The wearer of a walking exoskeleton, up to 100 kg, stands on this part with the right shoe; 60 a year. Measure from the ankle axis, forward, and from the foot's centre line.

Above it lies the foot of a stirrup, which reaches 70 mm forward. It has M5 threads at -16 and +2, each at 23 outward and 1 inward, and the screws come from below. A plastic heel cup also lies on top; its M4 screws come from above at -34 and +104, 39 either side. A rubber sole, 5 thick, is glued underneath, so nothing may stand proud, except at the toe strap: there the sole is notched at each edge, 31 long and 10 in.

A toe strap, 25 wide and 1.5 thick, crosses the shoe at +125 and has to be anchored at both edges, about 100 apart. The ball of the foot is also at +125, and can carry the whole 1172 N, the wearer and the 19.5 kg exoskeleton, while the ankle is on its stop. The shoe reaches from -70 to +220 and must still roll over its toes. We have 6 mm of height.

The load case is the ball of the foot. From the stirrup's tip to the ball is 55 mm, so the plate bends with 1172 x 55 = 64 N m. At 5 mm thick and 111 wide that is about 139 MPa on average across the width. It comes back at every step, so fatigue decides. I choose 7075-T6, which yields near 500 but stands only about 250 when the load pulses from zero. That leaves a factor of 1.8 for the peak over the stirrup's narrow tip and for the anodised surface.

It is flat, so it is laser-cut, then drilled, countersunk and tapped in a jig. The outline runs from -76 to +156, which leaves the shoe's last 64 mm free to roll. It is 92 wide at the heel.

At +125 a slot, 31 x 5, on each side leaves a 4 mm bar at the edge for the strap to go round. The M5 heads sink into the underside. The M4 threads use the full 5 mm. Three windows behind the ankle and four near the front edge save weight. Tumbling rounds the edges before it is anodised.

The model, in CadQuery:

```python
"""Right foot plate."""

import cadquery as cq

FOOT_Z = -67
FOOT_T = 5
SHOE_BALL = 125
TOE_STRAP_HALF = 50
TOE_BAR = 4
FOOT_HALF = TOE_STRAP_HALF + 1.5 + TOE_BAR
BED_HALF = 46
FOOT_END = 156
FOOT_EDGE = [(-76, BED_HALF, 44), (16, BED_HALF, 60), (60, FOOT_HALF, 50), (FOOT_END, FOOT_HALF, 16)]
FOOT_WINDOWS, WINDOW_W, WINDOW_PITCH = ((-54, 22, 3), (137, 26, 4)), 14, 19  # X, length and count, for lightness
NARROW_W = 25


def pairs(xs, y):
    return [(x, side * y) for x in xs for side in (1, -1)]


STIRRUP_BOLTS = [(y, z) for y in (-16, 2) for z in (-44, -68)]
HEEL_BOLTS = pairs((-34, 104), 39)


def symmetric(half):
    """Corners on the +Y side, followed by their mirror images."""
    return [*half, *[(x, -y) for x, y in half[::-1]]]


def foot_plate_blank():
    """It ends behind the toes, so that the shoe still rolls."""
    corners = symmetric([(x, y) for x, y, r in FOOT_EDGE])
    blank = cq.Workplane("XY").polyline(corners).close().extrude(FOOT_T)
    for x, y, r in FOOT_EDGE:
        corner_edges = cq.selectors.BoxSelector((x - 1, -y - 1, 1), (x + 1, y + 1, FOOT_T - 1))
        blank = blank.edges(corner_edges).fillet(r)
    blank = (
        blank.faces(">Z").workplane(origin=(0, 0, 0))
        .pushPoints(pairs([SHOE_BALL], FOOT_HALF - TOE_BAR - FOOT_T / 2))
        .slot2D(NARROW_W + FOOT_T + 1, FOOT_T)
        .cutThruAll()
    )
    for x, length, count in FOOT_WINDOWS:
        blank = (
            blank.faces(">Z").workplane(origin=(x, 0, 0))
            .rarray(1, WINDOW_PITCH, 1, count)
            .slot2D(length, WINDOW_W)
            .cutThruAll()
        )
    return blank


s = -1

plate = (
    foot_plate_blank()
    .faces(">Z").workplane(origin=(0, 0, 0))
    .pushPoints(HEEL_BOLTS)
    .hole(4)
    # seen from below, Y is reversed
    .faces("<Z").workplane(origin=(0, 0, 0))
    .pushPoints([(y, -s * (z - FOOT_Z)) for y, z in STIRRUP_BOLTS])
    .cskHole(5.5, 11.2, 90)
)

result = plate
```
